People walking behind the robot should see a blue light at its rear left corner. Three small blue lamps in a row are already there, behind an opening in the painted rear cover. What's missing is the part that closes the opening and spreads the light.

Coordinates are from the floor under the robot's middle: x left, y back, z up. The opening is 22 mm wide and 12 mm high, centred on x 182, z 200, and looks straight back. Round it the cover's outside is convex in plan, through (162, 224), (188, 200) and (214, 162) in x and y, and leans in by 1.3° upward. The cover ends at z 217.

There's no access from behind once the lamps are in. Expect cleaning cloths and the odd knock, no weather. Quantity: 800 a year.

With no access from behind, the lamp goes on from outside and is bonded to the cover with thin tape. That asks for an inner face that follows the cover all over, 0.15 mm off it, so I mould the lamp rather than bend a flat pane.

It is blue polycarbonate of a light-diffusing grade, which passes the light, spreads it and survives knocks. With a clear tint the three lamps would show through the smooth wall as three dots. At 52 × 20 mm seen from behind, it overlaps the opening by 4 mm above and below, 9 mm on the inner side and 21 mm on the outer. That gives the tape a closed frame, and carries the lamp round the corner, where it is seen from the side too.

The wall is about 3.1 mm, so it cools evenly. Only at the two ends, which are cut along the pull, does it thin out: at the outer one over the last 6 mm, to an edge of about 27° that lies on the tape, and at the inner one over the last 2 mm, to an edge of about 54° on the outside. The corners are rounded to 7 mm, and the edges have 0.7° of draft along the straight pull to the rear. Its top, at z 210, stays 7 mm below the cover's edge.

The part in CadQuery (millimetres):

```python
"""Left tail lamp."""

from math import cos, pi, radians, sin, tan
import cadquery as cq

BOND = 0.15
DRAFT = 1.2
BASE_HALF, BASE_LONG, BASE_FULL = 247, 268, 2.55  # plan of the base: half width, half length, fullness
SLOT_Z = 180
RING_Z = 219
DRUM_DRAFT = 1.3
TAIL_LAMP = (188, 200, 52, 20)  # x, z, wide, high


def base_rim(z, inset, count=16):
    """A section round the body: a front and a rear curve, which lean in from the widest line by the draft."""
    half, long = BASE_HALF - inset, BASE_LONG - inset
    lean = tan(radians(DRAFT)) * long
    edges = []
    for reach, way in ((-long, 1), (long, -1)):
        points = []
        for k in range(count + 1):
            c, s = cos(pi * k / count), sin(pi * k / count) * (0 < k < count)
            r = (abs(c) ** BASE_FULL + s**BASE_FULL) ** (-1 / BASE_FULL)
            points.append(cq.Vector(way * r * c * (half - lean * r * s), reach * r * s, z))
        ways = [cq.Vector(-way * lean, end * reach, 0) * (pi / count) for end in (1, -1)]
        edges.append(cq.Edge.makeSpline(points, tangents=ways, parameters=list(range(count + 1)), scale=False))
    return cq.Wire.assembleEdges(edges)


def drum_level(z, inset):
    return base_rim(z, inset - (SLOT_Z - z) * tan(radians(DRUM_DRAFT)))


def drum_wall(inset, top=RING_Z + 10):
    """A ruled body between two levels."""
    levels = [drum_level(15 - inset, inset), drum_level(top, inset)]
    return cq.Workplane(obj=cq.Solid.makeLoft(levels, True))


def oblong(w, h, r):
    return cq.Sketch().rect(w, h).vertices().fillet(r)


def make_left_tail_lamp():
    x, z, w, h = TAIL_LAMP
    reach = 65
    by = 2 * reach * tan(radians(0.7))
    # A drafted prism: the outline holds at y = 195, and shrinks to the rear
    prism = (
        cq.Workplane(cq.Plane(origin=(x, 195 - reach, z), xDir=(-1, 0, 0), normal=(0, 1, 0)))
        .placeSketch(
            oblong(w + by, h + by, 7),
            oblong(w - by, h - by, 7).moved(cq.Location(cq.Vector(0, 0, 2 * reach))),
        )
        .loft(ruled=True)
    )
    return drum_wall(-3).intersect(prism).cut(drum_wall(-BOND))


result = make_left_tail_lamp()
```
